- Job: ties a pair of legs together across a roller conveyor, so that the frame doesn't rack sideways.
- Legs: 50 mm square steel tubes with 6 mm corner radii, and 330 mm between their inner faces.
- At two of the three places, a 25 mm square tube that runs along the conveyor ends on the flat side of this piece. Its centre is 2.5 mm above this piece's centre, and it needs flat metal over its whole height.
- Load: 150 N sideways on each pair of legs, 540 mm above the floor, when someone leans on the conveyor.
- It must fit within the legs' width.
- Dry hall; 180 a year.

Sideways load makes the brace work in bending at both ends: 150 N x 540 mm = 81 N m, shared by two joints. A 40 x 40 x 3 square tube has a section modulus of about 4,800 mm³, so the stress is only 8 MPa.

The joint to the lengthwise tube decides the size instead. That tube is 25 mm high and sits 2.5 mm off centre, so it needs a flat 30 mm high about the brace's middle. A 40 mm tube with 5 mm corner radii has exactly that. It is also narrower than the 50 mm legs, by 5 mm on each side. That ledge isn't flat: the legs' 6 mm corners leave a flat of only 38 mm, so the brace reaches 1 mm onto the curve on each side. The gap there is under 0.1 mm, which the side welds close; the welds above and below the brace lie on flat metal.

S235 tube is sawn square to 330 mm, the distance between the legs. There are no holes or other cuts, and the legs close both ends.

The model, in FreeCAD:

```python
"""Brace."""

import FreeCAD as App
import Part
from FreeCAD import Vector

BED_NEAR = -240
BED_FAR = 190
BED_W = BED_FAR - BED_NEAR
LEG = 50
BRACE = 40
BRACE_WALL = 3
BRACE_R = 5


def rounded_box(w, h, r, length):
    box = Part.makeBox(w, h, length, Vector(-w / 2, -h / 2, 0))
    upright = [e for e in box.Edges if e.BoundBox.ZLength > length / 2]
    return box.makeFillet(r, upright)


def box_tube(w, h, wall, r, length):
    outer = rounded_box(w, h, r, length)
    inner = rounded_box(w - 2 * wall, h - 2 * wall, r - wall, length)
    return outer.cut(inner)


side = BRACE
length = BED_W - 2 * LEG

result = box_tube(side, side, BRACE_WALL, BRACE_R, length)
Part.show(result)
```
